We need the fixed core of a small outrunner motor that hangs under a drone's plate. All heights are measured down from its mounting face.

Four M2 screws on a 9 mm circle come through the plate and reach 2 mm in. Two ball bearings, 1.5 x 4 x 2 mm, carry the shaft: one starts at 0.1, the other ends at 7.4. The stator, with a 5.04 mm bore, is bonded on from 3.4 to 7.4. Its windings rise to 2.7, outside a radius of 3 mm. Three 1 mm leads go out side by side at 1.3, midway between two screws.

The rotor runs at up to 48,000 rpm with its propeller on, and at up to 91,000 rpm without it on a full battery, with 0.2 mm of air round the stator, so the bearings and the stator must share one axis. Thrust is 1.6 N upward, through the lower bearing; a crash puts 60 N on the screws. The windings' heat has to leave through this part. 80,000 a year.

Concentricity decides the process. I turn the base from bar and cut both bearing seats in one chucking, then mill and tap the foot. 7075-T6 leads the heat to the plate and holds a thread in thin metal.

The foot is 2 mm thick, which gives the screws five turns and stays 0.7 mm clear of the windings. It has four lobes round the screws, with bays between them that let the leads and air out.

The tube is 5 mm outside, for the stator's bonded fit, and a 5.6 mm collar stops the stator at 3.4. The bearing seats are 3.99 mm, a light press. That leaves 0.5 mm of wall. Between them the bore narrows to 3.5 mm, and the lower shoulder takes the thrust. That shoulder and the stator's have small undercuts, so the parts seat flat and not on a tool radius.

The model, in OpenSCAD:

```openscad
// Motor base.

$fn = 96;

M2 = 2;
LEAD_IN = 0.3;  // chamfers at fits
EDGE = 0.15;    // chamfers on thin walls
MOTOR_PCD = 9;
FOOT_T = 2;
FOOT_R = 1.8;
FOOT_BAY_R = 2.2;
TUBE_D = 5;
TUBE_COLLAR_D = 5.6;
TUBE_BORE = 3.5;
BEARING_D = 4;
BEARING_W = 2;
BEARING_SUNK = 0.1;
BEARING_SEAT_D = BEARING_D - 0.01;  // a light press fit
UNDERCUT_W = 0.5;  // at the shoulders of the lower bearing and of the stator
UNDERCUT = 0.05;
STATOR_TOP = -3.4;
LAMINATIONS = 20;
LAMINATION_T = 0.2;
STATOR_H = LAMINATIONS * LAMINATION_T;
TUBE_END = STATOR_TOP - STATOR_H;

tube = TUBE_D / 2;
seat = BEARING_SEAT_D / 2;
bore = TUBE_BORE / 2;
upper = -BEARING_SUNK - BEARING_W;
lower = TUBE_END + BEARING_W;

eps = 0.01;

function polar(r, angle, x = 0, y = 0) = [x + r * cos(angle), y + r * sin(angle)];

// Four lobes round the screws, with bays between them for air and the leads.
module foot_outline() {
    r = MOTOR_PCD / 2;
    reach = FOOT_R + FOOT_BAY_R;
    bay = r * cos(45) + sqrt(pow(reach, 2) - pow(r * sin(45), 2));
    // direction from a screw to the point where its lobe touches the bay
    touch = atan2(bay * sin(45), bay * cos(45) - r);
    steps = $fn / 2;

    polygon([
        for (k = [0:3])
            let (screw = polar(r, 90 * k), centre = polar(bay, 90 * k + 45))
                each concat(
                    [for (i = [0:steps])
                        polar(FOOT_R, 90 * k - touch + 2 * touch * i / steps, screw[0], screw[1])],
                    [for (i = [1:steps - 1])
                        polar(FOOT_BAY_R, 90 * k + 180 + touch + (90 - 2 * touch) * i / steps,
                              centre[0], centre[1])]
                )
    ]);
}

module tube_body() {
    rotate_extrude()
        polygon([
            [0, -FOOT_T + eps],
            [TUBE_COLLAR_D / 2, -FOOT_T + eps],
            [TUBE_COLLAR_D / 2, STATOR_TOP],
            [tube - UNDERCUT, STATOR_TOP],
            [tube - UNDERCUT, STATOR_TOP - UNDERCUT_W],
            [tube, STATOR_TOP - UNDERCUT_W],
            [tube, TUBE_END + EDGE],
            [tube - EDGE, TUBE_END],
            [0, TUBE_END]
        ]);
}

module bearing_bore() {
    rotate_extrude()
        polygon([
            [0, eps],
            [seat + LEAD_IN, eps],
            [seat + LEAD_IN, 0],
            [seat, -LEAD_IN],
            [seat, upper],
            [bore, upper],
            [bore, lower],
            [seat + UNDERCUT, lower],
            [seat + UNDERCUT, lower - UNDERCUT_W],
            [seat, lower - UNDERCUT_W],
            [seat, TUBE_END + EDGE],
            [seat + EDGE, TUBE_END],
            [seat + EDGE, TUBE_END - eps],
            [0, TUBE_END - eps]
        ]);
}

difference() {
    union() {
        translate([0, 0, -FOOT_T])
            linear_extrude(FOOT_T)
                foot_outline();
        tube_body();
    }
    bearing_bore();
    for (k = [0:3])
        rotate([0, 0, 90 * k])
            translate([MOTOR_PCD / 2, 0, -FOOT_T - eps])
                cylinder(d = M2, h = FOOT_T + 2 * eps);
}
```
